- Carries the tool drive at the end of a palletizing robot's forearm. A rod holds it level.
- Datum: pivot axis at the forearm's mid-plane.
- The forearm's end is 124 mm across and 150 wide. Its shaft carries two taper roller bearings, 90 mm outside, between 98 and 120 mm either side of the mid-plane, each with a seal inside and a cap outside (six M6 on 107).
- Tool axis: vertical, 250 mm forward.
- Reducer below: seat at 120 mm under the pivot, pilot 170 × 40 mm, twelve M8 on 205. Oil-filled.
- Motor above: seat at 45 mm under the pivot, spigot 95 mm, four M8 on 132.
- Rod pin: 30 mm, with a head of 46 × 8 mm at its far end, 351 mm forward and 305 up. The rod's eye starts 191 mm to the near side.
- An M12 gauge reaches down past the reducer's rim, 102.5 mm ahead of the tool axis.
- 1,766 N at the tool, 1,200 N m about its axis, up to 5 kN in the rod.
- 300 a year, dusty rooms.

Three directions meet here: a level pivot, an upright drive and a rod well above both. One A356 sand casting joins them without bolted joints, and keeps weight down at the arm's end.

The drive sits in a drum of 246 mm. Its room is 46 mm deep, enough for the 40 mm pilot, and leaves a 29 mm floor that carries the motor and its threads. Two plugs in the drum's side serve the oil. On rough cast bosses their seals can leak, so each boss is cast 3 mm proud and faced square to its thread, over its full 30 mm. The finished face stands 2 mm out from the drum, which keeps the cutter off the drum's side.

Two cheeks straddle the forearm with 7 mm on each side. They are 40 mm thick at the pivot, which holds bearing, seal and cap in one straight bore.

A horn, 36 mm thick, rises from the near cheek to the rod. A boss carries the pin's bore out to 185 mm, so the rod's eye runs 6 mm clear. The pin is held over 38 mm; behind it the boss is opened to 52 mm, so that the pin can enter from the far side.

CAD program (build123d, mm):

```python
"""Wrist housing."""

import math
from functools import cache
from types import SimpleNamespace as Sizes
from typing import NamedTuple
from build123d import *

UP = (0, 0, 1)
NEAR = (0, -1, 0)
FAR = (0, 1, 0)
REAR = (1, 0, 0)
STOCK = 3  # machining stock on castings
LEAD = 0.8  # lead-in chamfer of seats and spigots
SEAT_FIT = 0.03  # an N7 seat is this much under its roller bearing
PITCH = {3: 0.5, 4: 0.7, 5: 0.8, 6: 1, 8: 1.25, 10: 1.5, 12: 1.75, 16: 2, 20: 2.5, 24: 3}
WRIST_OUT = 250
FRONT_HORN, FRONT_HORN_ANGLE = 465, 139


def polar(r, angle, x=0, z=0):
    return x + r * math.cos(math.radians(angle)), z + r * math.sin(math.radians(angle))


FRONT_PIN = polar(FRONT_HORN, FRONT_HORN_ANGLE)
WRIST_GEAR = Sizes(name="Wrist reducer", rating=780, flange=(222, 18), pilot=(170, 40), body=(188, 38), out=(150, 45), case_screws=(205, 12, 8, 35), out_screws=(72, 8, 10), hole=((39, 20), (28, 45)), ratio=71, kg=(5.5, 7))
REGISTER, RELIEF = 18, 2  # a reducer's seat is this deep; behind it the casting stands this far off
WRIST_MOTOR = Sizes(name="Wrist motor", flange=116, flange_t=12, clip=154, pcd=132, bolt=8, bolt_l=30, spigot=(95, 3), flats=110, corners=118, wall=24, joint=112, brake_z=128, cap_z=170,
                    cap_t=9, cap_flats=88, cap_corners=92, length=218, tie=(101, 4, 80), stator=90, gap_d=56, yoke=7.2, poles=8, rotor_bore=30, stack=(37, 91), winding=10, front=(25, 52, 15), seal=(25, 40, 7),
                    rear=(17, 40, 12), end=(22, 40), end_m=8, key=(6, 6, 28), sleeve=36, brake=(82, 36), brake_bore=15, brake_screws=(70, 4, 40), brake_key=(5, 5, 14), resolver=(12, 37, 18),
                    torque=8, rpm=4500, holds=10, wave=(39.6, 33.2, 0.5, 1.9, 70), bearings=("BEARING 6205", "BEARING 6203"), kg=0.33, kit=(1287, 726, 693))
GAUGE_M = 12
GAUGE_BORE = 8
COUPLER_Y = (-185, -147)
ROD_BEARING = Sizes(name="30206", bore=30, od=62, width=17.25, inner=16, outer=14, roller=7.5, rollers=16, angle=13.856, lean=11.927, apex=-100.123, s=111.295, grams=(75, 155), neck=40, cap=(90, 76, 4, 5), seal=7, shim=50)
WRIST_BEARING = Sizes(name="30210", bore=50, od=90, width=21.75, inner=20, outer=17, roller=9.4, rollers=20, angle=15.996, lean=14.12, apex=-127.99, s=143.474, grams=(170, 370), neck=60, cap=(124, 107, 6, 6), seal=8, shim=70)
HORN_T = COUPLER_Y[1] - COUPLER_Y[0]
DRUM_D, DRUM_Z, CHEEK, CHEEK_D, WRIST_HORN_T, PIN_ROOM, WRIST_ROOM = 246, (-120, -45), (82, 122), 146, 36, 52, 46
WRIST_CHEEK = [(-250, -116), (-176, -116, 60), (18, -68), (-36, 60), (-128, -32, 60), (-250, -50)]
WRIST_HORN = [(-396, 290), (-384, 246, 60), (-317, 144, 200), (-292, 48, 16), (-222, 54, 16), (-236, 130, 40), (-196, 160, 30), (-140, 124, 100), (-76, 42, 24), (-150, -40), (-20, -50), (58, 30),
              (24, 78, 200), (-69, 177, 500), (-186, 268, 400), (-334, 348)]


def at(x=0, y=0, z=0, up=UP, side=None):
    return Location(Plane((x, y, z), x_dir=side or (FAR if abs(up[0]) == 1 else REAR), z_dir=up))


def across(point, y, up=NEAR):
    """A place on a joint's axis, given by its (x, z)."""
    return at(point[0], y, point[1], up)


def radial(r, angle, z):
    return Rot(0, 0, angle) * at(r, 0, z, REAR)


def circle(centre, pcd, n, start=0):
    return [centre * Rot(0, 0, start + 360 * k / n) * Pos(pcd / 2, 0, 0) for k in range(n)]


FLIP = Rot(180, 0, 0)


def contour(points):
    """A face through (u, v) or (u, v, corner radius); a radius shrinks to the room that it has."""
    spots, edges, ends = [Vector(p[0], p[1]) for p in points], [], []
    for k, p in enumerate(spots):
        a, b = spots[k - 1] - p, spots[(k + 1) % len(spots)] - p
        half = math.radians(a.get_angle(b)) / 2
        if len(points[k]) < 3:
            ends.append((p, p))
            continue
        back = min(points[k][2] / math.tan(half), 0.49 * a.length, 0.49 * b.length)
        r, a, b = back * math.tan(half), a.normalized(), b.normalized()
        ends.append((p + a * back, p + b * back))
        edges.append(Edge.make_three_point_arc(ends[-1][0], p + (a + b).normalized() * (r / math.sin(half) - r), ends[-1][1]))
    edges += [Edge.make_line(ends[k - 1][1], ends[k][0]) for k in range(len(ends))]
    face = Face(Wire(edges))
    return face if face.normal_at().Z > 0 else -face


def slab(points, y0, y1, edge=0, wall=0):
    """A side outline, from y0 to y1, with its two rims rounded; with a wall, the room inside it."""
    with BuildPart() as part:
        with BuildSketch(Plane.XZ.offset(wall - y1)):
            add(contour(points))
            if wall:
                offset(amount=-wall, kind=Kind.INTERSECTION)
        extrude(amount=y1 - y0 - 2 * wall)
        if edge > wall:
            fillet([e for f in part.faces().filter_by(Plane.XZ) for e in f.edges()], edge - wall)
    return part.part


def spun(points, place=Location()):
    """A profile of (radius, z), revolved about z."""
    with BuildPart() as part:
        with BuildSketch(Plane.XZ):
            add(contour(points))
        revolve(axis=Axis.Z)
    return part.part.moved(place)


def drum(d, z0, z1, place=Location(), edge=0, bore=0):
    rim = (edge,) if edge else ()
    return spun([(bore / 2, z0), (d / 2, z0, *rim), (d / 2, z1, *rim), (bore / 2, z1)], place)


class Hole(NamedTuple):
    at: Location
    d: float
    depth: float
    pitch: float = 0  # tapped, to this depth
    through: bool = False
    ream: bool = False
    sink: float = 0  # countersink's diameter

    def drill(self):
        """Diameter and depth of the drill that goes first."""
        if self.pitch:
            return round(self.d - self.pitch + 1e-6, 1) if self.d < 14 else round(2 * (self.d - self.pitch)) / 2, self.depth + (0 if self.through else 3 * self.pitch)
        return round(self.d) - (0.3 if self.d <= 13 else 0.5) if self.ream else self.d, self.depth

    def solid(self):
        core, deep = self.drill()
        mouth = [(self.sink / 2, 0.01), (self.sink / 2, 0), (self.d / 2, (self.d - self.sink) / 2)] if self.sink else [(self.d / 2, 0.01)]
        foot = [(core / 2, -self.depth), (core / 2, -deep)] if deep > self.depth else [(core / 2, -deep)] * (self.ream and not self.through)
        return spun([(0, 0.01), *mouth, (self.d / 2, -self.depth), *foot, (0, -deep - (0 if self.through else 0.3 * core))], self.at)


class Round(NamedTuple):
    """A round cut from top to bottom; the metal starts at diameter air, and a boss may stay standing."""
    at: Location
    d: float
    top: float
    bottom: float
    air: float = 0
    boss: float = 0
    lead: float = 0
    fit: bool = False

    def solid(self):
        r, b, c = self.d / 2, self.boss / 2, self.lead
        if b:
            return spun([(b, self.bottom), (r, self.bottom), (r, self.top), *([(b - c, self.top), (b, self.top - c)] if c else [(b, self.top)])], self.at)
        return spun([(0, self.bottom), (r, self.bottom), *([(r, self.top - c), (r + c, self.top)] if c else [(r, self.top)]), (0, self.top)], self.at)


class Flat(NamedTuple):
    """A flat of w by h with round corners, cut down from top."""
    at: Location
    w: float
    h: float
    top: float = STOCK
    r: float = 9

    def solid(self):
        with BuildPart() as part:
            with BuildSketch():
                SlotOverall(self.w, self.h) if self.h == 2 * self.r else RectangleRounded(self.w, self.h, self.r)
            extrude(amount=self.top + 0.5)
        return part.part.moved(self.at)


def drilled(places, d, depth, through=True):
    return [Hole(p, d, depth, through=through) for p in places]


def tapped(places, m, depth, through=False, pitch=0):
    return [Hole(p, m, depth, pitch or PITCH[m], through) for p in places]


def reamed(places, d, depth, through=True):
    return [Hole(p, d, depth, through=through, ream=True, sink=d + 1) for p in places]


def faced(place, d, air=0, top=STOCK):
    return Round(place, d, top, 0, air)


def seat(place, d, depth, air=0, start=0):
    return Round(place, d, -start, -depth, air, lead=LEAD, fit=True)


def gauge_hole(place, depth):
    return tapped([place], GAUGE_M, 16) + drilled([place], GAUGE_BORE, depth)


def case_places(gear, place):
    return circle(place, *gear.case_screws[:2], 180 / gear.case_screws[1])


def motor_bolts(m, place):
    return circle(place, m.pcd, 4, 45)


def cored_seat(d, deep):
    """The cast wall of a reducer's seat as (radius, depth), from outside to its floor."""
    return [(d / 2 - STOCK, -9), (d / 2 - STOCK, REGISTER - STOCK - RELIEF), (d / 2 + RELIEF, REGISTER), (d / 2 + RELIEF, deep, 6)]


def cap_places(bearing, place):
    return circle(place, *bearing.cap[1:3], 180 / bearing.cap[2])


def fork_cuts(bearing, faces, cheek, air):
    return [cut for p in faces for cut in (faced(p, bearing.cap[0] + 26, air), *reamed([p], bearing.od - SEAT_FIT, cheek + 2), *tapped(cap_places(bearing, p), bearing.cap[3], 15))]


WRIST_MOTOR_SEAT, WRIST_GEAR_SEAT = Pos(-WRIST_OUT, 0, DRUM_Z[1]), Pos(-WRIST_OUT, 0, DRUM_Z[0]) * FLIP
CHEEK_FACES = [at(0, -CHEEK[1], 0, NEAR), at(0, CHEEK[1], 0, FAR)]
WRIST_PLUGS = [Pos(-WRIST_OUT, 0, 0) * radial(DRUM_D / 2 + 2, a, -84) for a in (130, 160)]
FLANGE_NOTCH = Pos(-WRIST_GEAR.case_screws[0] / 2, 0, 0)  # between two of the reducer's screws
WRIST_GAUGE = Pos(-WRIST_OUT, 0, DRUM_Z[1] - 2) * FLANGE_NOTCH


@cache
def wrist_casting():
    with BuildPart() as wrist:
        add(spun([(0, DRUM_Z[0] - STOCK), (DRUM_D / 2, DRUM_Z[0] - STOCK), (DRUM_D / 2, DRUM_Z[1] - 2, 12), (74, DRUM_Z[1] - 2), (72, DRUM_Z[1] + STOCK), (0, DRUM_Z[1] + STOCK)], Pos(-WRIST_OUT, 0, 0)))
        for way in (-1, 1):
            add(slab(WRIST_CHEEK, *sorted((way * (CHEEK[0] + 2), way * (CHEEK[1] - 3))), 6))
            add(drum(CHEEK_D, CHEEK[0], CHEEK[1] + STOCK, at(up=(0, way, 0)), 3))
        add(slab([(-170, -108), (-92, -88, 8), (-92, -56, 8), (-170, -56)], -CHEEK[0] - 9, CHEEK[0] + 9))
        add(slab(WRIST_HORN, -CHEEK[1] + 2, -CHEEK[1] + 2 + WRIST_HORN_T, 6))
        add(spun([(0, CHEEK[1] - WRIST_HORN_T - 4), (50, CHEEK[1] - WRIST_HORN_T - 4, 4), (50, CHEEK[1] + 6, 30), (38, -COUPLER_Y[0] + STOCK), (0, -COUPLER_Y[0] + STOCK)], across(FRONT_PIN, 0)))
        for place in WRIST_PLUGS:
            add(drum(30, -12, STOCK, place))
        add(spun([(0, -9), *cored_seat(WRIST_GEAR.pilot[0], WRIST_ROOM), (0, WRIST_ROOM)], WRIST_GEAR_SEAT * FLIP), mode=Mode.SUBTRACT)
        add(spun([(0, 0), (PIN_ROOM / 2, 0), (PIN_ROOM / 2, -COUPLER_Y[1] - STOCK), (ROD_BEARING.bore / 2 - STOCK, -COUPLER_Y[1] - STOCK), (ROD_BEARING.bore / 2 - STOCK, 200), (0, 200)], across(FRONT_PIN, 0)), mode=Mode.SUBTRACT)
        add(drum(WRIST_BEARING.od - 2 * STOCK, -150, 150, at(up=FAR)), mode=Mode.SUBTRACT)
    return wrist.part


WRIST_CUTS = [faced(WRIST_GEAR_SEAT, DRUM_D + 6, WRIST_GEAR.pilot[0] - 8), seat(WRIST_GEAR_SEAT, WRIST_GEAR.pilot[0], REGISTER, WRIST_GEAR.pilot[0] - 8),
              *tapped(case_places(WRIST_GEAR, WRIST_GEAR_SEAT), WRIST_GEAR.case_screws[2], 20),
              faced(WRIST_MOTOR_SEAT, 148), seat(WRIST_MOTOR_SEAT, WRIST_MOTOR.spigot[0], WRIST_MOTOR.spigot[1] + 1),
              *drilled([WRIST_MOTOR_SEAT], 44, DRUM_Z[1] - DRUM_Z[0] - WRIST_ROOM), *tapped(motor_bolts(WRIST_MOTOR, WRIST_MOTOR_SEAT), WRIST_MOTOR.bolt, 21),
              *fork_cuts(WRIST_BEARING, CHEEK_FACES, CHEEK[1] - CHEEK[0], WRIST_BEARING.od - 8),
              faced(across(FRONT_PIN, COUPLER_Y[0]), 82), *reamed([across(FRONT_PIN, COUPLER_Y[1], FAR)], ROD_BEARING.bore, HORN_T), faced(across(FRONT_PIN, COUPLER_Y[1], FAR), PIN_ROOM - 4),
              *(faced(p, 34) for p in WRIST_PLUGS),  # the plugs' seals lie on these faces
              *tapped(WRIST_PLUGS, 16, 14, pitch=1.5), *drilled(WRIST_PLUGS, 8, 46), *gauge_hole(WRIST_GAUGE, DRUM_Z[1] - DRUM_Z[0] - 2)]
blank = wrist_casting()
cuts = WRIST_CUTS

with BuildPart() as part:
    add(blank)
    for kind in (Flat, Round, Hole):
        if tools := [c.solid() for c in cuts if isinstance(c, kind)]:
            add(tools, mode=Mode.SUBTRACT)

result = part.part
```
